A hand-swung crane arm has to stay where it is left, so we want a friction pad on its vertical spindle. The spindle is steel, ground to 69.4 mm, and turns slowly with the arm; grease will reach it. The pad must give 16 to 24 N m of drag.

Measure outward from the spindle's surface. The pad slides in a hollow screw with a 25.3 mm bore that starts at 2 mm. A stack of disc springs, 12.2 mm inside and 25 outside, sits between 14 and 39.2 mm. It is then compressed by 3.2 mm and pushes with 5,700 N. Beyond it the screw has a 12.2 mm hole and ends at 50 mm. The fitter must be able to see from outside when the springs are set right, and to hold the pad square meanwhile. We need 80 a year.

With 5,700 N on a 34.7 mm radius, a greased friction of 0.08 to 0.12 gives the 16 to 24 N m. Phosphor bronze runs on ground steel without scoring it.

The head is 25.2 mm across, the most that slides in the screw's bore. Its face is hollowed to the spindle's radius, so the whole face bears, at 5,700 / 499 = 11 MPa. A flat face would touch along a line. Wear of 0.2 mm relaxes the springs by 0.2 of 3.2 mm, about 6% of the force.

The back lies 14 mm out and carries the springs. A 12 mm stem guides them and passes through the screw's end. It stops at 50 mm, so the springs are set when stem and screw are flush. A slot 2 mm wide and deep in the stem's end lies parallel to the spindle; a screwdriver held upright in it keeps the hollow in line while the screw is run in. The pad is turned from bar, then the hollow is cut.

The model, in build123d:

```python
"""Swivel drag pad."""

from collections import namedtuple
from math import cos, pi, sin
from types import SimpleNamespace
from build123d import *

Thread = namedtuple("Thread", "d pitch core")
PIPE_WALL = 7
BEND_Z = 3158
RISER_WALL = 9.5
COLLAR_TOP = 20
Bearing = namedtuple("Bearing", "code bore wide cup grams")  # tapered roller bearings; the upper one of a joint has the larger bore, since the moment peaks there
SWIVEL = SimpleNamespace(top=2718, d=127, collar=102, wall=RISER_WALL, spigot=20, od=100, big=Bearing(32914, 70, 20, 16, 490), small=Bearing(32013, 65, 23, 17.5, 630),
                         shoulder=80, seal=10, lower=185, thread=Thread(65, 2, 63), nut=(85, 12), key=8, cap=119.5, cap_pcd=110)
ELBOW = SimpleNamespace(top=BEND_Z - COLLAR_TOP, d=96, collar=86, wall=PIPE_WALL, spigot=4, od=80, big=Bearing(32911, 55, 17, 14, 280), small=Bearing(32010, 50, 20, 15.5, 370),
                        shoulder=65, seal=8, lower=141, thread=Thread(50, 1.5, 48.5), nut=(70, 11), key=6, cap=100, cap_pcd=90)
LOCK_T = 3
for joint in (SWIVEL, ELBOW):
    joint.upper = joint.seal + 3  # top of the upper cone
    joint.seat = joint.upper + joint.big.wide  # shoulder under the upper cup
    joint.foot = joint.lower + joint.small.wide  # underside of the lower cone
    joint.lock = joint.foot + joint.nut[1] + LOCK_T  # underside of the tab washer
    joint.end = joint.lock + 1
    joint.lock_r = (joint.thread.d + joint.nut[0]) / 4  # circle of the holes in nut and washer
    joint.waist = joint.big.bore - 0.6  # between the journals; ground, since the drag runs on it
    joint.cap_screws = [(joint.cap_pcd / 2 * cos(a), joint.cap_pcd / 2 * sin(a)) for a in (pi / 4 + k * pi / 2 for k in range(4))]
DRAG_L = 48
DRAG_GAP = 2
DRAG_PAD = (25.2, 14)
DRAG_STEM = 12
DRAG_SLOT = 2
HUNG = (Align.CENTER, Align.CENTER, Align.MAX)


def half_section(*corners):
    """The outline of a round piece from corners (diameter, z) or (diameter, z, chamfer)."""
    plain, points = [Vector(c[0] / 2, c[1]) for c in corners], []
    for k, corner in enumerate(corners):
        sides = (plain[k - 1], plain[(k + 1) % len(plain)])
        points += [plain[k] + (side - plain[k]).normalized() * corner[2] for side in sides] if len(corner) > 2 else [plain[k]]
    with BuildSketch(Plane.XZ) as outline:
        with BuildLine():
            Polyline(*points, close=True)
        make_face()
    return outline.sketch


j = SWIVEL

(d, back), r, end = DRAG_PAD, j.waist / 2, DRAG_GAP + DRAG_L
with BuildPart() as pad:
    revolve(half_section((0, -r), (d, -r), (d, back, 0.5), (DRAG_STEM, back), (DRAG_STEM, end, 0.8), (0, end)), Axis.Z)
    with BuildSketch(Plane.YZ), Locations((0, -r)):
        Circle(r)
    extrude(amount=d, both=True, mode=Mode.SUBTRACT)
    with Locations((0, 0, end)):
        Box(DRAG_STEM, DRAG_SLOT, DRAG_SLOT, align=HUNG, mode=Mode.SUBTRACT)

result = pad.part
```
